A 250 g laser scanner stands on a bracket on top of a robot's plastic wrist cover. The cover alone would crack round the screws when the scanner gets knocked, so it needs support from inside.

- The cover's top is 3 mm ABS and the bracket's foot is 3 mm steel. Two M3 × 10 screws come down through both at (46, −9) and (30, 9), measured from the wrist's axis.
- The flat inside of the top is bounded by a radius of 46 about the point (31, 0).
- A motor encoder lies 5 mm below that inside face. Nothing may touch it, screw ends included.
- No nuts can be held from inside once the cover is on.
- Dry indoor air. 200 a year.

The screws need threads inside the cover, and the plastic needs a large area to bear on. One tapped plate gives both. It goes up against the cover's inside face, and the bracket's screws pull the ABS between two flat pieces of steel.

There are only 5 mm down to the encoder. A 3 mm plate gives an M3 screw six turns of thread and leaves 2 mm; the screws end 1 mm below the plate, still 1 mm clear.

The plate is 64 square, centred at x 39 between the screws. Square corners would reach 51 mm from the middle of the flat area and foul the cover's edge. Rounded to 16 they reach about 45, inside the limit of 46.

S235 is laser-cut, tapped and zinc plated. Aluminium would be lighter, but so short a thread in it would strip sooner.

The model, in build123d:

```python
"""Scanner backing."""

import math
from collections import namedtuple
from functools import cache
from build123d import *

SLOT_RUN = 3
BRACKET_SCREWS = [(46, -9), (30, 9)]
BACKING_X, BACKING_W, BACKING_T = 39, 64, 3  # a tapped plate under the cap spreads the bracket's load
UP, DOWN = (Align.CENTER, Align.CENTER, Align.MIN), (Align.CENTER, Align.CENTER, Align.MAX)
PITCH = {2.5: 0.45, 3: 0.5, 4: 0.7, 5: 0.8, 6: 1, 8: 1.25, 10: 1.5, 12: 1.75, 16: 2, 20: 1.5, 22: 1.5, 32: 1.5}  # fine from M20
Holes = namedtuple("Holes", "kind d depth places through", defaults=[False])


def tap_drill(d):
    return round(d - PITCH[d], 2 if d < 3 else 1)


def reamer_drill(d):
    return round(round(d) - 0.2, 1)


def pilot_depth(holes):
    return holes.depth + math.ceil(2.5 * PITCH[holes.d])


def drill(*patterns):
    """Cuts holes into the piece that is being built."""
    for holes in patterns:
        above = 3 if holes.through or holes.kind == "spot" else 0
        floors = [p * Pos(0, 0, -holes.depth) for p in holes.places]
        if holes.kind == "slot":
            with BuildSketch(*floors, mode=Mode.PRIVATE) as sketch:
                SlotCenterToCenter(SLOT_RUN, holes.d)
            extrude(sketch.sketch, amount=holes.depth + above, mode=Mode.SUBTRACT)
            continue
        with Locations(*floors):
            if holes.kind == "sink":
                Cone(holes.d / 2 - holes.depth, holes.d / 2 + 0.5, holes.depth + 0.5, align=UP, mode=Mode.SUBTRACT)
            else:
                Cylinder(holes.d / 2, holes.depth + above, align=UP, mode=Mode.SUBTRACT)
        if holes.kind == "tap" and not holes.through:
            with Locations(*holes.places):
                Cylinder(tap_drill(holes.d) / 2, pilot_depth(holes), align=DOWN, mode=Mode.SUBTRACT)
        if holes.kind == "ream" and not holes.through:
            with Locations(*holes.places):
                Cylinder(reamer_drill(holes.d) / 2, holes.depth + 0.5, align=DOWN, mode=Mode.SUBTRACT)


def scanner_backing_outline():
    return Pos(BACKING_X, 0) * square(BACKING_W, 16)


def scanner_backing_holes():
    return tapped(3, BACKING_T, BRACKET_SCREWS)


@cache
def make_scanner_backing():
    return plate(scanner_backing_outline(), BACKING_T, *scanner_backing_holes())


def plate(outline, thickness, *holes):
    with BuildPart() as part:
        extrude(outline, amount=thickness)
        drill(*holes)
    return part.part


def square(width, radius, *bores):
    """A square plate's outline; bores: (diameter, centres)."""
    with BuildSketch(mode=Mode.PRIVATE) as sketch:
        RectangleRounded(width, width, radius)
        for d, centres in bores:
            with Locations(*centres):
                Circle(d / 2, mode=Mode.SUBTRACT)
    return sketch.sketch


def tapped(d, thickness, centres):
    return [Holes("tap", d, thickness, [Pos(x, y, thickness) for x, y in centres], True)]


result = make_scanner_backing()
```
